The hood spans a robot's washing roller, 60 mm across, and carries everything round it. Datum: the roller's axis and the left end plate's inner face.

- The end plates stand 410 apart and must be parallel, as they hold the roller. Their 2.9 mm screws lie (ahead, up) at (30.5, 30.5), (-30.5, 30.5), (34.5, -14) and (-33.4, 6.5).
- Two arms bear 35.5 up; screws 9 and 23 ahead, at 113.5 and 312.5 along.
- A scraper bears 33 behind; screws 21 up, at 29, 146, 262 and 379.
- A tray hangs 2 up, 43 behind: 6 mm magnets at 64, 199 and 334, pegs of 3.2 mm at 131 and 267.
- Tubes pass down: 6 mm, 24 ahead at 7; 8 mm, 40.6 behind at 215.
- The left plate brings 13 W of heat. Always wet.
- Room: 54 behind to 43 ahead.
- 2,000 a year.

One constant section over 410 mm, which must be straight and lead heat away, suits an extrusion. 6063-T6 is anodised black against the water.

The section is an angular arch with 2.5 mm walls, 3 mm clear of the roller; the nearest screw port comes to about 1 mm. Its front leg ends at the low screw; the rear leg turns out into a flange for the tray. With about 0.13 m² of surface, 13 W warm it some 10 K on average at 10 W/m²K. But they enter at the left end and flow along some 450 mm² of metal at 200 W/mK, so that end warms by about 25 K and the right end by about 4 K.

The four end screws go into ports that run the whole length, with a 2.35 mm bore. Each is open by 60 degrees toward the roller, so the die needs no closed core and no deep hole is drilled.

Both ends are faced in one set-up, which makes them parallel and sets the roller's axis. The cross holes are drilled in a jig: 2.35 for the arms' screws, 3.2 for the scraper's, 6.1 for magnets and water tube, 3.8 for pegs and 8.1 for the larger tube.

The model, in build123d:

```python
"""Mop hood. Aluminium profile over the roller, with four open screw ports and a flange for the tray. Its ends are faced: they set the roller's axis.
The model's x runs ahead of the roller's axis (a in the code), y up (b) and z along it to the right (x in the code). The left end plate's inner face lies at z = -199."""

import math
from build123d import *

BOSS = {2.2: (5.5, 1.8, 2.5), 2.9: (6.5, 2.35, 3.2), 3.5: (7.5, 2.8, 3.9)}
SIDES = (-1, 1)
MAGNET_D = 6
MOP_X = (-199, 211)
SKIRT_B = 2
TRAY_POST_A = -43
TRAY_MAGNETS_X = (-135, 0, 135)
TRAY_PEGS_X = (-68, 68)
HOOD_IN, HOOD_T, HOOD_FLANGE_A, PICKUP_A = 33, 2.5, -48.5, -40.6
HOOD_PORTS = [(30.5, 30.5), (-30.5, 30.5), (34.5, -14), (-33.4, 6.5)]
PORT_OPENING, PORT_WAYS = 60, (225, 315, 180, 0)  # degrees: each screw port is open toward the roller
MOP_ARM_X = 100
MOP_ARM_SCREWS = (9, 23)
MOP_ARMS_X = [s * (MOP_ARM_X - 0.5) for s in SIDES]
MOP_ARM_SCREW_X = 14
BAR_AT = (24, 25.5)
BAR_X = -192
PICKUP_X = 16
SCRAPER_SCREWS_X = (-170, -53, 63, 180)
SCRAPER_SCREW_B = 21
ADD = Mode.ADD
CUT = Mode.SUBTRACT


def polar(r, degrees, about=(0, 0)):
    return about[0] + r * math.cos(math.radians(degrees)), about[1] + r * math.sin(math.radians(degrees))


def poly(points, r=0):
    """A closed outline. Its corners are rounded by r, or each by its own third number."""
    with BuildSketch() as sketch:
        Polygon(*[p[:2] for p in points], align=None)
        for p in points:
            if radius := (p[2] if len(p) > 2 else r):
                fillet(sketch.vertices().sort_by_distance((*p[:2], 0))[0], radius)
    return sketch.sketch.face()


def disc(d, at=(0, 0)):
    with BuildSketch() as sketch:
        with Locations(tuple(at[:2])):
            Circle(d / 2)
    return sketch.sketch.face()


def discs(d, places):
    return [disc(d, at) for at in places]


def pad(sketch, z0, z1, draft=0, on=Plane.XY, mode=ADD):
    """Extrudes one sketch or several from height z0 to z1 over the plane; with draft it narrows on the way."""
    faces = [f if f.normal_at().Z > 0 else -f for s in (sketch if isinstance(sketch, list) else [sketch]) for f in s.faces()]
    solids = [extrude(face, abs(z1 - z0), taper=draft, mode=Mode.PRIVATE).solid() for face in faces]
    return add([on.location * Pos(0, 0, z0) * (solid if z1 > z0 else solid.mirror(Plane.XY)) for solid in solids], mode=mode)


def cut(sketch, z0, z1, draft=0, on=Plane.XY):
    return pad(sketch, z0, z1, draft, on, CUT)


def hood_holes_from_above():
    """(a, x, b of the face, diameter)"""
    top, flange = HOOD_IN + HOOD_T, SKIRT_B + HOOD_T
    return ([(a, x, top, BOSS[2.9][1]) for x in mop_arm_screws_x() for a in MOP_ARM_SCREWS] + [(BAR_AT[0], BAR_X, top, 6.1)]
            + [(TRAY_POST_A, x, flange, MAGNET_D + 0.1) for x in TRAY_MAGNETS_X] + [(TRAY_POST_A, x, flange, 3.8) for x in TRAY_PEGS_X] + [(PICKUP_A, PICKUP_X, flange, 8.1)])


def mop_arm_screws_x():
    return [x + MOP_ARM_SCREW_X for x in MOP_ARMS_X]


def hood_section():
    i, o, front = HOOD_IN, HOOD_IN + HOOD_T, HOOD_PORTS[2][1]
    with BuildSketch() as section:
        add(poly([(o, front), (o, o, 5), (-o, o, 5), (-o, SKIRT_B + HOOD_T), (HOOD_FLANGE_A, SKIRT_B + HOOD_T), (HOOD_FLANGE_A, SKIRT_B), (-i, SKIRT_B), (-i, i, HOOD_T), (i, i, HOOD_T), (i, front)]))
        add(discs(6.2, HOOD_PORTS))
        add(discs(BOSS[2.9][1], HOOD_PORTS), mode=CUT)
        add([poly([at, *(polar(4, way + s * PORT_OPENING / 2, at) for s in SIDES)]) for at, way in zip(HOOD_PORTS, PORT_WAYS)], mode=CUT)
    return section.sketch.face()


with BuildPart() as hood:
    pad(hood_section(), *MOP_X)
    top, rear = Plane((0, 0, 0), x_dir=(0, 0, 1), z_dir=(0, 1, 0)), Plane((0, 0, 0), x_dir=(0, 0, 1), z_dir=(-1, 0, 0))
    for a, x, b, d in hood_holes_from_above():
        cut(disc(d, (x, a)), b, b - HOOD_T - 0.01, on=top)
    cut(discs(BOSS[2.9][2], [(x, SCRAPER_SCREW_B) for x in SCRAPER_SCREWS_X]), HOOD_IN - 1, HOOD_IN + HOOD_T, on=rear)

result = hood.part
```
